The roller bearing at a milling spindle's nose has a 1:12 tapered bore. Its play is set by how far a lock nut draws it along the spindle toward the nose. A split distance ring, made of two equal halves, stops it there. Design the half.

- The ring sits on a 103.08 mm round of the spindle, behind the nose flange, which is 128.57 across.
- The corner between that round and the flange is undercut 0.3 mm deep, with a 0.8 mm radius that runs out on the flange's face 0.5 mm outside the round.
- From that flange it is 12 mm to a solid ring, 119 across, that bears on the bearing.
- To take up wear, the halves come off sideways with the spindle in place, are thinned and go back. The gap to the next fixed part is 13 mm long.
- With the nose cap on, the room is 138 across, but only 129 in the first 1 mm behind the nose flange.
- The nut clamps the ring endwise. Cutting thrust goes elsewhere.
- It turns at up to 1,500 rpm and must not fly off.
- 120 halves a year.

Thickness is the working size here. On a 1:12 taper, 0.12 mm ground off both halves lets the bearing move far enough to lose 0.01 of play. Each half is therefore a flat piece, laser-cut from C45 plate, chamfered, drilled and tapped, then ground parallel to 12 mm.

It is 126 across outside, just under the flange, and fits the spindle's 103.08 inside. Each end stops 1 mm short of the middle. The 2 mm gaps let the screws pull both halves tight on the spindle.

Both inner edges have a chamfer of 1 mm × 45°, so that the half seats on the flange. A sharp edge would ride on the spindle's corner radius and hold it 0.8 − √(0.8² − 0.5²) = 0.18 mm off. The chamfer still clears the radius after 0.5 mm of thinning.

Each half has a counterbored hole for an M4 screw at one end and an M4 thread at the other. Two identical pieces therefore make the ring, and both screws can be reached from the side. At 1,500 rpm a half pulls outward with about 0.18 kg × 0.0385 m × (157/s)² = 171 N, which the two screws share.

A small step beside the screw head lets the 8 mm counterbore break out squarely.

The part in FreeCAD (millimetres):

```python
"""Adjusting half ring. Two are screwed together round the spindle; they are ground thinner to drive the nose bearing up its taper."""

import FreeCAD as App
import Part
from FreeCAD import Vector

COARSE = {4: 0.7, 5: 0.8, 6: 1, 8: 1.25, 10: 1.5, 12: 1.75, 16: 2, 20: 2.5, 24: 3}
CLEARANCE = {4: 4.5, 6: 6.6, 8: 9, 12: 13, 16: 16.5}
COUNTERBORE = {4: 8, 6: 11, 8: 14, 12: 20}
TAP_DEPTH = {4: 8.5, 6: 13, 8: 18, 16: 30}
NN3020 = (100, 150, 37, 10, 32)  # two rows of rollers, bore tapered 1:12
NOSE_Z = (-340, -297)
HALF_RING_D, HALF_RING_Z, HALF_RING_GAP = 126, (NOSE_Z[1], -285), 2  # within the 13 mm gap, so that they come off sideways
HALF_RING_SCREW_X, HALF_RING_SCREW_Y, HALF_RING_LIP = 6, 57.5, 1
HALF_RING_EDGE = 1  # chamfer of the inner edges; thinned by 0.5, it still clears the spindle's corner radius
NOSE_SEAT_D = NN3020[0] + NN3020[2] / 12  # large end of the 1:12 seat


def span(pair):
    return pair[1] - pair[0]


HALF_RING_SCREW = Vector(HALF_RING_SCREW_X, HALF_RING_SCREW_Y, span(HALF_RING_Z) / 2)
HALF_RING_THREAD = Vector(HALF_RING_GAP / 2, -HALF_RING_SCREW_Y, span(HALF_RING_Z) / 2)


def core(d):
    """The drill for a tap."""
    return round(d - COARSE[d], 1)


def tapped(d, depth, mouth, inward):
    """A blind thread, with its core hole three pitches deeper."""
    thread = Part.makeCylinder(d / 2, depth, mouth, inward)
    return thread.fuse(Part.makeCylinder(core(d) / 2, depth + 3 * COARSE[d], mouth, inward))


height = span(HALF_RING_Z)
ring = Part.makeCylinder(HALF_RING_D / 2, height)
ring = ring.cut(Part.makeCylinder(NOSE_SEAT_D / 2, height))
for z, way in ((0, 1), (height, -1)):  # chamfers, so that the half seats on the flange
    ring = ring.cut(Part.makeCone(NOSE_SEAT_D / 2 + HALF_RING_EDGE, NOSE_SEAT_D / 2 - HALF_RING_EDGE, 2 * HALF_RING_EDGE, Vector(0, 0, z), Vector(0, 0, way)))
ring = ring.common(Part.makeBox(HALF_RING_D, 2 * HALF_RING_D, height, Vector(HALF_RING_GAP / 2, -HALF_RING_D, 0)))

# a step, through which the counterbore breaks out squarely
step = Vector(HALF_RING_SCREW_X + HALF_RING_LIP, HALF_RING_SCREW_Y + HALF_RING_LIP, 0)
ring = ring.cut(Part.makeBox(HALF_RING_D, HALF_RING_D, height, step)).removeSplitter()
middle = step + Vector(0, 0, height / 2)
ring = ring.makeFillet(HALF_RING_LIP, [e for e in ring.Edges if e.CenterOfMass.distanceToPoint(middle) < 0.001])

ring = ring.cut(Part.makeCylinder(COUNTERBORE[4] / 2, HALF_RING_D / 2, HALF_RING_SCREW, Vector(1, 0, 0)))
ring = ring.cut(Part.makeCylinder(CLEARANCE[4] / 2, HALF_RING_SCREW_X, HALF_RING_SCREW, Vector(-1, 0, 0)))
ring = ring.cut(tapped(4, TAP_DEPTH[4], HALF_RING_THREAD, Vector(1, 0, 0)))

result = ring.removeSplitter()
Part.show(result)
```
